A stereo camera has to look forward from beneath the front edge of a robot's shelf, and must keep its aim while the robot drives.

Datum: the shelf's underside (z = 0), the plane of the camera's back (x = 0, forward positive) and the camera's middle (y = 0).

- Shelf: 3 mm sheet that ends at x = -20, with clearance holes for M4 at x = -32.3, y = ±62. Screws come from above.
- Camera: 175 mm long, 30 mm high, 0.16 kg, centred at z = -24. It has M3 threads 7 mm deep in its back, at y = ±40.
- Its lead, 4 mm thick, leaves the back at y = 80.
- Indoor use; two brackets a year.

The two mating faces are square to each other, which is what stock angle already offers. A length of 40 x 40 x 4 mm 6061-T6 is sawn off and drilled in a jig, with no bending that could upset the camera's aim.

One leg lies under the shelf and reaches back 40 mm, past the screws at 32.3 mm. The other hangs down 40 mm and so backs the camera over its full height.

The 4 mm wall holds more than five turns of an M4 thread, so the shelf's screws need no nuts. From behind, M3 x 10 screws pass the same wall and enter the camera by 6 mm, short of the bottom of its threads.

The length is 140 mm. That leaves 6 mm beyond each M4 hole, and it ends 8 mm short of the camera's lead.

CAD program (build123d, mm):

```python
"""Camera bracket. Its corner lies on Y, one leg under the shelf and the other hanging."""

import math
from functools import cache
from build123d import *

FOOT_AT = (-27, 0, 790)
BAR = 25.4
LEAN = 18
STRUT_TOP_X = -73
STRUT_FIRST = 13.5
ARM_PLATE = (254, 456, 12.7)
RAIL_L = 203.2
SHELF_HOLE = 7
SHEET = 3
CAMERA_X = 110
SCREWS = {2: (0.4, 3.8, 1.5, 2.4, 4.3), 3: (0.5, 5.5, 2.5, 3.4, 6), 4: (0.7, 7, 3, 4.5, 7.6), 5: (0.8, 8.5, 4, 5.5, 9.5), 6: (1, 10, 5, 6.6, 11), 8: (1.25, 13, 6, 9, 14)}
RAIL_TOP = FOOT_AT[2] - ARM_PLATE[2]
STRUT_TOP = RAIL_TOP - BAR


def polar(r, angle, about=(0, 0)):
    return (about[0] + r * math.cos(math.radians(angle)), about[1] + r * math.sin(math.radians(angle)))


def strut_hole(k, behind=0):
    """x, z of a hole in the strut, or in the doubler that lies behind it."""
    return polar(behind * BAR, LEAN + 180, polar(STRUT_FIRST + k * BAR, LEAN - 90, (STRUT_TOP_X, STRUT_TOP)))


def facing(origin, z, x=None):
    """The place at origin whose Z points along z."""
    return Location(Plane(origin, x_dir=x or ((0, 1, 0) if abs(Vector(z).normalized().X) > 0.9 else Vector(0, 1, 0).cross(Vector(z)) if abs(Vector(z).normalized().Y) < 0.9 else (1, 0, 0)), z_dir=z))


def up(z, spots=((0, 0),)):
    return [Pos(x, y, z) for x, y in spots]


SHELF_X, SHELF_RAIL_Z = strut_hole(SHELF_HOLE)
SHELF_TOP = SHELF_RAIL_Z + BAR / 2 + SHEET
CAMERA_BOLTS = [(SHELF_X + RAIL_L / 2 - 10, y) for y in (-62, 62)]


def turn(profile, mode=Mode.ADD, at=Location()):
    """Revolves corners (diameter, z[, chamfer]) about Z."""
    corners, points = [Vector(c[0] / 2, c[1]) for c in profile], []
    for k, (corner, given) in enumerate(zip(corners, profile)):
        beside = (corners[k - 1], corners[(k + 1) % len(corners)])
        points += [corner + (other - corner).normalized() * given[2] for other in beside] if len(given) > 2 else [corner]
    with BuildSketch(Plane(at * Rot(90, 0, 0))) as section:
        Polygon(*points, align=None)
    revolve(section.sketch, Axis(at), mode=mode)


def slab(points, z0, z1, mode=Mode.ADD, corner=0, at=Location()):
    with BuildSketch(Plane(at * Pos(0, 0, z0))) as plan:
        Polygon(*points, align=None)
        if corner:
            fillet(plan.vertices(), corner)
    extrude(plan.sketch, z1 - z0, dir=Plane(at).z_dir, mode=mode)


@cache
def cutter(profile):
    with BuildPart() as tool:
        turn(profile)
    return tool.part


def sink(places, *steps, point=False, mode=Mode.SUBTRACT):
    """Holes along -Z of each place, in steps (diameter, depth); point: the last ends in a drill's cone."""
    profile, last = [(0, 0)], 0
    for d, depth in steps:
        profile, last = profile + [(d, -last), (d, -depth)], depth
    with Locations(*places):
        add(cutter((*profile, (0, -last - point * 0.3 * steps[-1][0]))), mode=mode)


def clear(places, m, depth, head=0):
    """Clearance holes for screws, counterbored so deep for their heads."""
    sink(places, *([(SCREWS[m][4], head)] if head else []), (SCREWS[m][3], depth))


def tap(places, m, depth, blind=True):
    """Tapped holes; a blind one is drilled three pitches deeper."""
    pitch = SCREWS[m][0]
    sink(places, (m, depth), *([(m - pitch, depth + 3 * pitch)] if blind else []), point=blind)


def across_x(spots, x=0, side=1):
    return [facing((side * x, y, z), (side, 0, 0)) for y, z in spots]


CAMERA_ANGLE, CAMERA_Z = (40, 4, 140), SHELF_TOP - SHEET - 24  # leg, wall, length

leg, wall, length = CAMERA_ANGLE
with BuildPart() as angle:
    slab([(0, 0), (-leg, 0), (-leg, -wall), (-wall, -wall), (-wall, -leg), (0, -leg)], -length / 2, length / 2, at=Rot(90, 0, 0))
    tap(up(0, [(x - CAMERA_X, y) for x, y in CAMERA_BOLTS]), 4, wall, blind=False)
    clear(across_x([(y, CAMERA_Z - SHELF_TOP + SHEET) for y in (-40, 40)]), 3, wall)

result = angle.part
```
